This is the fixed foot of a six-axis robot arm. Datum: axis 1, at the mounting face; z along it, x forward.

- Below: four M12 bolts on a 170 mm square, two 6 mm pins at y = ±92. Cables enter through the middle, on a removable 166 mm round cover that may not stand below the face.
- Above: a gear unit with a 142 mm pilot and twelve M5 screws on a 132 mm circle, seated at z = 190. The turning link's underside is at z = 231; a lip seal with a 184 mm collar closes the gap.
- Behind: an upright motor, 80 mm square and 125 long, its flange at x = -105, z = 153. It hangs from a 92 mm wide bracket whose top is at z = 210, shifts 2 mm to tension a belt, and comes out to the rear. A plate of 124 x 199 mm, 4 mm thick, then shuts the rear at x = -155, with six M4 screws at y = ±56.5 and z = 30, 102 and 174. Inside, the earth wire ends under an M4 screw.
- On top at the rear: a 50 x 60 mm end-stop block that takes 4 kN, and 14 kN in a crash.

The foot tips with up to 0.9 kN m. Dry, dusty room; 20 a year.

A barrel for the gear, a box behind it for the motor and a square foot below make one hollow body. At 20 a year that is a sand casting in A356, poured foot up round a single core, then milled from below, above and behind.

The barrel is 209 mm across at the foot, with walls of about 14 mm up to the deck. The deck is 10 mm thick and carries the gear's M5 threads. Above it, a 184 mm bore takes the seal, with about 8 mm of wall.

The foot is 210 mm square and 16 mm thick. Tipping about its edge, two bolts pull 0.9 kN m / 0.19 m / 2 = 2.4 kN each. A recess 9 mm deep sinks the bottom cover.

The box is open at the rear by 100 mm, so motor and bracket slide in together. They hang from its 12 to 14 mm roof by four screws in slots, which allow the belt's 2 mm. The stop block's screws and two pressed 10 mm dowels use the same roof.

The model, in build123d:

```python
"""Base."""

import math
from dataclasses import dataclass, replace
from functools import cache
from build123d import *

X, Y, Z = Vector(1, 0, 0), Vector(0, 1, 0), Vector(0, 0, 1)
BORED_TO, MILLED_FIT = 100, 0.2  # seats are bored H7; larger ones are milled, this much over size
LEAD = 0.5  # lead-in chamfer
STOCK = 2  # on cast faces that are machined
DRAFT = 1.2
PINS, PIN_TIGHT = {3: (8, 4.5), 5: (10, 5.5), 10: (24, 11.5)}, 0.015  # dowels: length, and how deep they are pressed in
WASHERS = {4: (4.3, 12, 1.6), 5: (5.3, 15, 2), 12: (13, 24, 2.5)}
MARK_D = 3
PITCH = {3: 0.5, 4: 0.7, 5: 0.8, 6: 1, 8: 1.25, 10: 1.5, 12: 1.75, 16: 2}
CLEAR = {3: 3.4, 4: 4.5, 5: 5.5, 6: 6.6, 8: 9, 10: 11, 12: 13.5, 16: 18}
COUNTERBORE = {3: 6.5, 4: 8, 5: 10, 6: 11, 8: 15, 10: 18, 12: 20}
SHOULDER_Z = 399
ARM_L = 448
ELBOW_OFFSET = 42
FOOT_W, FOOT_T, FOOT_BOLTS, DOWEL_Y = 210, 16, 170, 92
BASE_R, BASE_TOP, BASE_DECK, BASE_WELL, BASE_MOUTH = 104.5, 229, 180, 204, 184
BOTTOM_HOLE, BOTTOM_D, BOTTOM_T, BOTTOM_Z = 140, 166, 4, 9
BOX_REAR, BOX_W, BOX_TOP, BOX_ROOF = -155, 142, 224, 210
PANEL_T = 4
SWING_Z = 231
SWING_TOP = 251
STRIKER_R = 116
BOSS_Y = 92
HOUSING_HALF = 54
EXTENDER_END = 280
COLLAR_R = 58
COLLAR_X = -170
NOSE_R = 37
FLANGE_FOOT = 54


@dataclass(frozen=True)
class Gear:
    """A hat-type strain-wave unit. z = 0 is the output face, and the unit lies below it. The flexspline's brim and the
    bearing's outer ring stand still; the circular spline, on the inner ring, turns once for ratio + 1 turns of the input."""

    size: str
    ratio: int
    d: float  # the still part: diameter, length, screw circle, screws
    flange: float
    circle: float
    count: int
    m: int
    hub: float  # the output: diameter, which is also the raceway's, length, screw circle, screws, dowel
    nose: float
    out_circle: float
    out_count: int
    pin: int
    cup: float  # the flexspline: diameter, width of the teeth
    teeth: float
    grams: float
    recess: float = 0  # open units: the brim's pilot, the motor flange's thickness, the O-rings at output and brim
    floor: float = 0
    seals: tuple = ()
    cover: float = 0  # sealed units with an input shaft: front cover, brim with rear cover, bore
    brim: float = 3
    bore: float = 0

    @property
    def length(self):
        return self.nose + self.flange


GEAR_32H = Gear("32H", 100, 142, 32, 132, 12, 5, 110, 18, 100, 16, 5, 82, 14, 4500, cover=3, brim=8, bore=36)
GEAR_14S = Gear("14S", 80, 70, 20, 64, 8, 3, 50, 12, 44, 8, 3, 35, 6, 660, cover=5, brim=6)


def frame(origin, z_dir, x_dir):
    return Plane(origin, x_dir, z_dir).location


GEAR_1_AT = frame((0, 0, SWING_TOP - 11), Z, -X)
PANEL_AT = frame((BOX_REAR, 0, 0), -X, -Y)


@dataclass(frozen=True)
class Holes:
    """Equal holes, from their mouths against `out`. how: drill, sink (flat floor), ream, tap, bore (milled), seat (a fit with a lead-in)."""

    spots: list
    out: Vector
    d: float
    depth: float
    how: str = "drill"
    through: bool = False
    fine: float = 0

    @property
    def pitch(self):
        return self.fine or PITCH[self.d]


@dataclass(frozen=True)
class Flat:
    """A milled face, pocket or window: the box between two corners, open toward `out`, with corners of radius r."""

    lo: tuple
    hi: tuple
    out: Vector
    r: float = 0


@dataclass(frozen=True)
class Groove:
    """A milled slot along an arc, from its start about the axis `out` through its centre."""

    centre: Vector
    start: Vector
    out: Vector
    angle: float
    width: float
    depth: float


@dataclass(frozen=True)
class Screws:
    """A screwed joint: where the heads bear, the way they face, and how much they pass through before their thread."""

    spots: list
    out: Vector
    m: int
    length: int
    grip: float
    kind: str = "Screw"

    def at(self, place):
        return replace(self, spots=[point(place, p) for p in self.spots], out=turned(place, self.out))

    def level(self, rise):
        return [Vector(p) + self.out * rise for p in self.spots]

    def clear(self, sink=0):
        shanks = [Holes(self.level(0), self.out, CLEAR[self.m], self.grip, through=True)]
        return shanks + [Holes(self.level(sink), self.out, COUNTERBORE[self.m], sink, "sink")] * bool(sink)

    def slots(self, sink, travel):
        """Counterbored slots along x, for screws on washers that face up."""
        _, washer, t = WASHERS[self.m]
        steps = ((washer / 2 + 0.5, t), (CLEAR[self.m] / 2 + 0.25, self.grip + 1))
        return [Flat(p - (r + travel, r, depth), p + (r + travel, r, sink), Z, r - 0.1) for r, depth in steps for p in self.level(0)]

    def tapped(self, through=0):
        return [Holes(self.level(-self.grip), self.out, self.m, through or self.length - self.grip + 2 * PITCH[self.m], "tap", bool(through))]


@dataclass(frozen=True)
class Pins:
    """Dowels: pressed into the face that looks `out`, and sliding in the other."""

    spots: list
    out: Vector
    d: float = 5

    def at(self, place):
        return replace(self, spots=[point(place, p) for p in self.spots], out=turned(place, self.out))

    def tight(self, through=0, spare=1.5):
        return Holes(self.spots, self.out, self.d - PIN_TIGHT, through or PINS[self.d][1] + spare, "ream", bool(through))

    def sliding(self, through=0):
        length, sunk = PINS[self.d]
        return Holes(self.spots, -self.out, self.d + 0.05, through or length - sunk + 0.5, "ream", bool(through))


def point(place, p):
    return (place * Pos(Vector(p))).position


def turned(place, way):
    return point(place, way) - place.position


def ring(d, count, z=0, start=0.5):
    return [Vector(d / 2, 0, z).rotate(Axis.Z, (k + start) * 360 / count) for k in range(count)]


def grid(xs, ys, zs):
    return [Vector(x, y, z) for x in xs for y in ys for z in zs]


def both(v):
    return (-v, v)


def bore(mouth, out, d, depth, how="bore", through=False):
    return Holes([Vector(mouth)], out, d, depth, how, through)


def seat_size(d):
    return d + MILLED_FIT * (d > BORED_TO)


def zero_mark(spot, out):
    return [bore(Vector(spot) + out, out, MARK_D, 2, "drill")]


def case_spots(gear, z):
    return ring(gear.circle, gear.count, z, 0 if gear is GEAR_14S else 0.5)  # the foot's gear has its first screw half a pitch off the x axis


def case_screws(gear, length, cap_t=0):
    return Screws(case_spots(gear, cap_t - gear.nose), Z, gear.m, length, cap_t + gear.flange + gear.floor)


def drive_seat(gear, place, face):
    """The seat that takes a gear with its motor flange."""
    return bore(point(place, (0, 0, -face)), turned(place, Z), seat_size(gear.d), gear.length + gear.floor - face, "seat")


FOOT_SCREWS = Screws(grid(both(FOOT_BOLTS / 2), both(FOOT_BOLTS / 2), [FOOT_T + 0.5]), Z, 12, 35, FOOT_T + 0.5, "Bolt")
BOTTOM_SCREWS = Screws(ring(154, 6, BOTTOM_Z - BOTTOM_T), -Z, 4, 10, BOTTOM_T)
DOWELS = grid([0], both(DOWEL_Y), [0])
CASE_1 = case_screws(GEAR_32H, 40)
BRACKET_1_SCREWS = Screws(grid((-138, -116), both(40.5), [BOX_TOP - 5]), Z, 5, 20, BOX_TOP - 5 - BOX_ROOF)
PANEL_SCREWS = Screws(grid(both(56.5), (30, 102, 174), [PANEL_T]), Z, 4, 12, PANEL_T)
EARTH_SCREW = Screws([(0, 0, 1)], Z, 4, 8, 1)
STOP_BLOCK = (50, 60, 25)
STOP_AT, STOP_HOLE_Y, STOP_SINK = Pos(BOX_REAR, 0, BOX_TOP - STOCK), 22, 6.5
STOP_SCREWS = Screws(grid([8.5], both(STOP_HOLE_Y), [STOP_BLOCK[2] - STOP_SINK]), Z, 6, 30, STOP_BLOCK[2] - STOP_SINK)
STOP_PINS = Pins(grid([23], both(STOP_HOLE_Y), [0]), Z, 10)
MARKS = {
    "Base": zero_mark((100, 0, BASE_TOP - 6), X),
    "Swing": zero_mark((STRIKER_R, 0, SWING_Z + 5), X) + zero_mark((73.5, -62, SHOULDER_Z), X),
    "Lower arm": zero_mark((74, -45, 0), X) + zero_mark((0, -72, ARM_L + 68.5), Z),
    "Housing": zero_mark((0, -HOUSING_HALF, 74), -Y),
    "Extender": zero_mark((EXTENDER_END - 5, HOUSING_HALF, ELBOW_OFFSET), Y),
    "Tubular": zero_mark((COLLAR_X + 4, COLLAR_R - 1, 0), Y) + zero_mark((0, -44, 45), Z),
    "Tilt": zero_mark((0, -33, 47.5), Z),
    "Nose cap": zero_mark((NOSE_R, 0, -4), X),
    "Tool flange": zero_mark((FLANGE_FOOT / 2, 0, 5), X),
}
BASE_HOLES = [bore(Vector(BASE_R - 1, 0, 60).rotate(Axis.Z, angle), X.rotate(Axis.Z, angle), 6, 5, "drill") for angle in (23, 59)]
BASE_EARTH_AT = frame((-101.5, 20, 199), -X, Z)
BASE_CUTS = [
    Flat((-170, -110, -5), (110, 110, 0), -Z),
    Flat((-110, -110, BASE_TOP), (110, 110, BASE_TOP + 5), Z),
    Flat((-170, -80, -5), (BOX_REAR, 80, BOX_TOP + 5), -X),
    Flat((BOX_REAR, -53, BOX_ROOF - 22), (-106, 53, BOX_ROOF), -X, 6.5),
    Flat(point(STOP_AT, (-6, -STOP_BLOCK[1] / 2 - 0.5, 0)), point(STOP_AT, (STOP_BLOCK[0] + 1, STOP_BLOCK[1] / 2 + 0.5, STOCK)), Z, 5.5),
    bore((0, 0, BASE_TOP), Z, BASE_MOUTH, BASE_TOP - BASE_WELL, "seat"),
    drive_seat(GEAR_32H, GEAR_1_AT, GEAR_1_AT.position.Z - BASE_WELL),
    Holes(FOOT_SCREWS.level(-FOOT_SCREWS.grip), -Z, CLEAR[12], FOOT_T, through=True),
    Holes(FOOT_SCREWS.level(0), Z, 26, 2.5, "sink"),
    Holes(DOWELS, -Z, 6.05, 9, "ream"),
    bore((0, 0, 0), -Z, BOTTOM_D + 1, BOTTOM_Z),
    *BOTTOM_SCREWS.tapped(FOOT_T - BOTTOM_Z),
    *CASE_1.at(GEAR_1_AT).tapped(10),
    *STOP_SCREWS.at(STOP_AT).tapped(STOP_AT.position.Z - BOX_ROOF + STOCK),
    STOP_PINS.at(STOP_AT).tight(STOP_AT.position.Z - BOX_ROOF + STOCK),
    *BRACKET_1_SCREWS.slots(5, 2),  # to tension the belt
    Holes(EARTH_SCREW.at(BASE_EARTH_AT).level(1), -X, 10, 2, "sink"),
    *PANEL_SCREWS.at(PANEL_AT).tapped(),
]
BASE_JIG = [
    *EARTH_SCREW.at(BASE_EARTH_AT).tapped(),
    *BASE_HOLES,
    *MARKS["Base"],
]


def revolved(profile):
    """A solid of revolution about z, from (radius, z) corners."""
    return Solid.revolve(Face(Wire.make_polygon([(r, 0, z) for r, z in profile])), 360, Axis.Z)


def block(lo, hi, mode=Mode.ADD, r=0, along=Z):
    box = Solid.make_box(*(Vector(hi) - Vector(lo)), Plane(lo))
    add(box.fillet(r, box.edges().filter_by(Axis((0, 0, 0), along))) if r else box, mode=mode)


def machine(cuts):
    """Cuts a list of machined features from the part being built."""
    for cut in cuts:
        if isinstance(cut, Flat):
            block(cut.lo, cut.hi, Mode.SUBTRACT, cut.r, cut.out)
            continue
        if isinstance(cut, Groove):
            with BuildSketch(Plane(cut.centre, cut.start - cut.centre, cut.out), mode=Mode.PRIVATE) as slot:
                SlotArc(Edge.make_circle((cut.start - cut.centre).length, start_angle=0, end_angle=cut.angle), cut.width)
            extrude(slot.sketch, cut.depth, -cut.out, mode=Mode.SUBTRACT)
            continue
        r = cut.d / 2
        mouth = [(0, 0), (r + LEAD, 0), (r, -LEAD)] if cut.how == "seat" else [(0, 0), (r, 0)]
        floor = [(r, -cut.depth), (0, -cut.depth)]
        if cut.how == "tap" and not cut.through:
            core, end = r - cut.pitch / 2, -cut.depth - 2 * cut.pitch
            floor = [(r, -cut.depth), (core, -cut.depth), (core, end), (0, end)]
        with Locations(*[Plane(p, z_dir=cut.out) for p in cut.spots]):
            add(revolved(mouth + floor), mode=Mode.SUBTRACT)


def wrapped(circles, y=0):
    """The side view that wraps a chain of circles (x, z, radius) anticlockwise; a negative radius is a hollow."""
    runs = []
    for (x0, z0, r0), (x1, z1, r1) in zip(circles, circles[1:] + circles[:1]):
        a = math.atan2(z1 - z0, x1 - x0) - math.acos((r0 - r1) / math.hypot(x1 - x0, z1 - z0))
        runs.append((a, Vector(x0 + r0 * math.cos(a), y, z0 + r0 * math.sin(a)), Vector(x1 + r1 * math.cos(a), y, z1 + r1 * math.sin(a))))
    edges = []
    for (x, z, r), (a0, _, start), (a1, end, onward) in zip(circles, runs[-1:] + runs, runs):
        a = a0 + (a1 - a0) % math.tau / 2 if r > 0 else a0 - (a0 - a1) % math.tau / 2
        edges += [Edge.make_three_point_arc(start, (x + r * math.cos(a), y, z + r * math.sin(a)), end), Edge.make_line(end, onward)]
    return Face(Wire(edges))


def inset(circles, by):
    return [(x, z, r - by) for x, z, r in circles]


def layers(sections, mode=Mode.ADD):
    """A smooth body through side views (y, circles)."""
    add(Solid.make_loft([wrapped(circles, y).outer_wire() for y, circles in sections]), mode=mode)


def boss(circles, rim, stock=0):
    """A raised face on a casting's side, with stock and draft as cast; the foot has none."""
    layers([(-rim, inset(circles, -stock)), (-BOSS_Y - stock, inset(circles, -stock / 2))])


@cache
def base_skin():
    with BuildPart() as skin:
        with BuildSketch(Plane.XY.offset(-STOCK)):
            with Locations((BOX_REAR - 6, 0)):
                RectangleRounded(140, BOX_W, 11, align=(Align.MIN, Align.CENTER))
        extrude(amount=BOX_TOP + STOCK, taper=DRAFT)
        fillet(skin.edges().group_by(Axis.Z)[-1], 5)
        with BuildSketch(Plane.XY.offset(-STOCK)):
            Circle(BASE_R)
        extrude(amount=BASE_TOP + 2 * STOCK, taper=DRAFT)
        fillet(skin.edges(Select.NEW), 4)
        with BuildSketch(Plane.XY.offset(-STOCK)):
            RectangleRounded(FOOT_W, FOOT_W, 14)
        extrude(amount=FOOT_T + STOCK, taper=DRAFT)
    return skin.part


@cache
def base_room():
    with BuildPart() as room:
        well = [(49, BASE_DECK + 12), (68, BASE_DECK + 12), (68, BASE_WELL + STOCK), (89, BASE_WELL + STOCK), (89, BASE_TOP + 5), (0, BASE_TOP + 5)]
        add(revolved([(0, -5), (BOTTOM_HOLE / 2, -5), (BOTTOM_HOLE / 2, FOOT_T), (84, FOOT_T), (90, 24), (87, BASE_DECK - 8), (80, BASE_DECK), (49, BASE_DECK), *well]))
        block((BOX_REAR + 14, -56, 14), (-66, 56, BASE_DECK), r=8, along=X)
        block((BOX_REAR + 14, -56, 100), (-82, 56, BASE_DECK + 12), r=8, along=X)
        block((BOX_REAR - 12, -50, 25), (-103, 50, BOX_ROOF - STOCK), r=8, along=X)
    return room.part


skin = base_skin()
room = base_room()
cuts = BASE_CUTS + BASE_JIG
faces = ()
island = ()

with BuildPart() as link:
    add(skin)
    if room:
        add(room, mode=Mode.SUBTRACT)
    if island:
        machine(faces)
        boss(*island)
    machine(cuts)

result = link.part
```
